Each front rotor of a small indoor quadcopter has a ring of lights round its duct, and this piece covers the lights while letting them shine out; we need 200,000 a year, and one shape must serve left and right. Measured from the centre of the ring's top face, the duct's wall has a radius of 17.1 to 18 mm and ends 0.3 mm down, the lights reach a radius of 19.1 mm between 0.4 and 2.5 mm down, a ledge lies 7 mm down, and a propeller of 15.6 mm radius turns in the middle. On the outer side a pad at 20.8 mm radius takes a 1.4 mm screw 3.9 mm down; on the opposite side, beyond a line 15 mm from the centre, the frame passes and the canopy comes in to a radius of 18.5 mm to hold the cover down, while elsewhere its edge stays at 21.5 mm.

The lights must show, so the cover is clear PVC. At 0.3 mm it is formed over a tool, trimmed and drilled.

Its top lies on the duct's end and opens to 17.2 mm radius, level with the duct's bore and 1.6 mm clear of the propeller. The skirt is 42.5 mm across at the hem, which leaves 0.25 mm to the canopy's edge, and 6.6 mm deep, so it stops 0.4 mm above the ledge. It slopes 3° to leave the tool, and the top corner is rounded to 2.2 mm, still clear of the lights.

Where the frame passes, the skirt is cut away beyond a line 14.7 mm from the centre. A flat lip stays there out to 19.3 mm, so the canopy overlaps it by 0.8 mm and holds that side. The single screw, through a 1.7 mm hole, holds the other. The cut is symmetrical about the screw, so one piece fits both sides.

CAD program (FreeCAD, mm):

```python
"""Front ring cover."""

import math
import FreeCAD as App
import Part
from FreeCAD import Vector

FRONT = -1
REAR = 1
LEFT = 1
CLEAR_D = 1.7
RING_SCREW_Z = -3.9
COVER_R, COVER_LIP_R, COVER_DEPTH, COVER_CORNER, COVER_T, COVER_DRAFT = 21.25, 17.2, 6.6, 2.2, 0.3, 3
NOTCH_R, NOTCH_CHORD, NOTCH_ANGLE = 19.3, {FRONT: 15, REAR: 16}, {FRONT: 180, REAR: 209}  # where the frame passes the cover
NOTCH_PLAY = 0.3
TRIM_CORNER = 1.1


def slope(degrees):
    return math.tan(math.radians(degrees))


def cover_body(wall, depth=COVER_DEPTH):
    """A ring cover as a solid; with a wall, its inside."""
    rim = lambda z: COVER_R - wall - (COVER_DEPTH + z) * slope(COVER_DRAFT)
    body = Part.makeCone(rim(-depth), rim(-wall), depth - wall, Vector(0, 0, -depth))
    top_edge = [e for e in body.Edges if abs(e.CenterOfMass.z + wall) < 0.01]
    return body.makeFillet(COVER_CORNER - wall, top_edge)


def notch_body(chord, height):
    """The space of the frame on the +x side, with rounded corners, height up and down."""
    far = chord + COVER_R
    corner_x = chord + TRIM_CORNER
    corner_y = math.sqrt((NOTCH_R + TRIM_CORNER) ** 2 - corner_x ** 2)
    angle = math.atan2(corner_y, corner_x)

    def point(x, y):
        return Vector(x, y, -height)

    # where each corner's arc leaves the chord, its middle, and where it meets the notch circle
    mid_x = corner_x - TRIM_CORNER * math.cos(angle / 2)
    mid_y = corner_y - TRIM_CORNER * math.sin(angle / 2)
    end_x = NOTCH_R * math.cos(angle)
    end_y = NOTCH_R * math.sin(angle)

    outline = Part.Wire([
        Part.LineSegment(point(chord, -corner_y), point(chord, -COVER_R)).toShape(),
        Part.LineSegment(point(chord, -COVER_R), point(far, -COVER_R)).toShape(),
        Part.LineSegment(point(far, -COVER_R), point(far, COVER_R)).toShape(),
        Part.LineSegment(point(far, COVER_R), point(chord, COVER_R)).toShape(),
        Part.LineSegment(point(chord, COVER_R), point(chord, corner_y)).toShape(),
        Part.Arc(point(chord, corner_y), point(mid_x, mid_y), point(end_x, end_y)).toShape(),
        Part.Arc(point(end_x, end_y), point(NOTCH_R, 0), point(end_x, -end_y)).toShape(),
        Part.Arc(point(end_x, -end_y), point(mid_x, -mid_y), point(chord, -corner_y)).toShape(),
    ])
    return Part.Face(outline).extrude(Vector(0, 0, 2 * height))


end = FRONT
side = LEFT

cover = cover_body(0)
cover = cover.cut(cover_body(COVER_T, COVER_DEPTH + 1))
cover = cover.cut(Part.makeCylinder(COVER_LIP_R, 2, Vector(0, 0, -1)))

notch = notch_body(NOTCH_CHORD[end] - NOTCH_PLAY, COVER_DEPTH + 1)
notch.rotate(Vector(0, 0, 0), Vector(0, 0, 1), side * NOTCH_ANGLE[end])
cover = cover.cut(notch)

screw_hole = Part.makeCylinder(CLEAR_D / 2, 3, Vector(COVER_R - 1.5, 0, RING_SCREW_Z), Vector(1, 0, 0))
cover = cover.cut(screw_hole)

result = cover.removeSplitter()
Part.show(result)
```
